- Carries the data of a valve's switch box, on the sloping roof of the box's lid.
- Datum: the lid's upright axis. Angles are seen from above, anticlockwise.
- Roof: a cone that falls by 39.4°, from 36 mm off the axis to 56 mm, where it rounds off.
- Two holes in the roof take grooved studs, 2 mm thick with 3.5 mm heads. They are 52 mm off the axis, at -60° and 30°.
- Round screw bosses, 10 mm across, stand out of the roof 38 mm off the axis, at -45°, 45° and on round.
- The lid is powder-coated aluminium, and the place can be damp.
- No load but handling and wiping.
- 2,000 a year.

Thin aluminium follows a cone easily and doesn't rust, so the plate is 0.46 mm sheet of 5052, laser cut and rolled to the roof's slope. Flat, it is a piece of a ring with radii of 53.1 and 71.2 mm.

It covers the roof from 41 to 55 mm off the axis. The outer edge stays 1 mm inside the place where the roof rounds off, so it doesn't lift. Measured up the slope, that gives (55 - 41) / cos 39.4° = 18 mm for the text.

It runs 8° past each stud, from -68° to 38°, about 100 mm along its outer edge. The stud holes are 2.3 mm, which lets 2 mm studs through and is well covered by their heads.

Round cuts of 14 mm clear the screw bosses by 2 mm. One bites into the inner edge, the other takes off a corner.

The model, in build123d:

```python
"""Name plate."""

from collections import namedtuple
from math import atan, cos, radians, sin, tan
from build123d import *

Holes = namedtuple("Holes", "spots way d depth pitch run_out", defaults=[0, 2.5])  # like holes; with a pitch they are tapped, and drilled run_out pitches deeper
DOWN = (0, 0, -1)
STANDING = (Align.CENTER, Align.CENTER, Align.MIN)
CUT = Mode.SUBTRACT


def polar(r, angle, *z):
    return (r * cos(radians(angle)), r * sin(radians(angle)), *z)


def circle_of(d, z, first=45):
    return [polar(d / 2, first + 90 * k, z) for k in range(4)]


BOX_R = 60
LUG_ANGLE = -60
LID_SHOULDER = 32
LID_H = 51
LID_TOP_R = 36
DOME_EAR_AT = 38
DOME_TAPS = Holes(circle_of(2 * DOME_EAR_AT, LID_H), DOWN, 4, 8, 0.7)
LID_SKIN = [(BOX_R - 0.5, 0), (BOX_R - 1.5, LID_SHOULDER), (LID_TOP_R, LID_H - 0.5)]
LID_SLOPE = atan((LID_H - 0.5 - LID_SHOULDER) / (BOX_R - 1.5 - LID_TOP_R))
NAME_PLATE, STUD_R, STUD = (LUG_ANGLE - 8, LUG_ANGLE + 98, 41, 55, 0.46), 52, (2, 4)  # angles, radii, thickness


def outline(points):
    """A face through corners (u, v) or (u, v, radius)."""
    with BuildSketch() as face:
        Polygon(*[p[:2] for p in points], align=None)
        for u, v, radius in (p for p in points if len(p) == 3):
            fillet(face.vertices().sort_by_distance((u, v, 0))[0], radius)
    return face.sketch


def pull(start, end, draft=0, mode=Mode.ADD):
    """Extrudes the last sketch from one height to another, narrowing by the draft."""
    solid = extrude(amount=abs(end - start), taper=draft, mode=Mode.PRIVATE)
    add(Pos(0, 0, start) * (solid if end > start else solid.mirror(Plane.XY)), mode=mode)


def post(spots, d, start, end, draft=0, mode=Mode.ADD):
    with BuildSketch() as round_:
        with Locations(*[p[:2] for p in spots]):
            Circle(d / 2)
    add(round_.sketch.faces())
    pull(start, end, draft, mode)


def drill(*sets):
    for spots, way, d, depth, pitch, run_out in sets:
        with Locations(*[Plane(p, z_dir=way).location for p in spots]):
            Cylinder(d / 2, depth, align=STANDING, mode=CUT)
            if pitch:
                Cylinder((d - pitch) / 2, depth + run_out * pitch, align=STANDING, mode=CUT)


def on_roof(r, lift=0):
    """Radius and height of a point on the lid's sloping roof, or so far off it."""
    return r + lift * sin(LID_SLOPE), LID_SHOULDER + (LID_SKIN[1][0] - r) * tan(LID_SLOPE) + lift * cos(LID_SLOPE)


def stud_holes(d, lift, depth):
    r, z = on_roof(STUD_R, lift)
    return [Holes([polar(r, a, z)], polar(-sin(LID_SLOPE), a, -cos(LID_SLOPE)), d, depth) for a in (LUG_ANGLE, LUG_ANGLE + 90)]


first, last, inner, outer, thick = NAME_PLATE
section = [(r, on_roof(r)[1] + lift / cos(LID_SLOPE)) for r, lift in ((inner, 0), (outer, 0), (outer, thick), (inner, thick))]
with BuildPart() as plate:
    revolve(Rot(0, 0, first) * Plane.XZ.location * outline(section), Axis.Z, last - first)
    post(DOME_TAPS.spots, 14, 0, LID_H + 1, mode=CUT)
    drill(*stud_holes(STUD[0] + 0.3, 1, 2))

result = plate.part
```
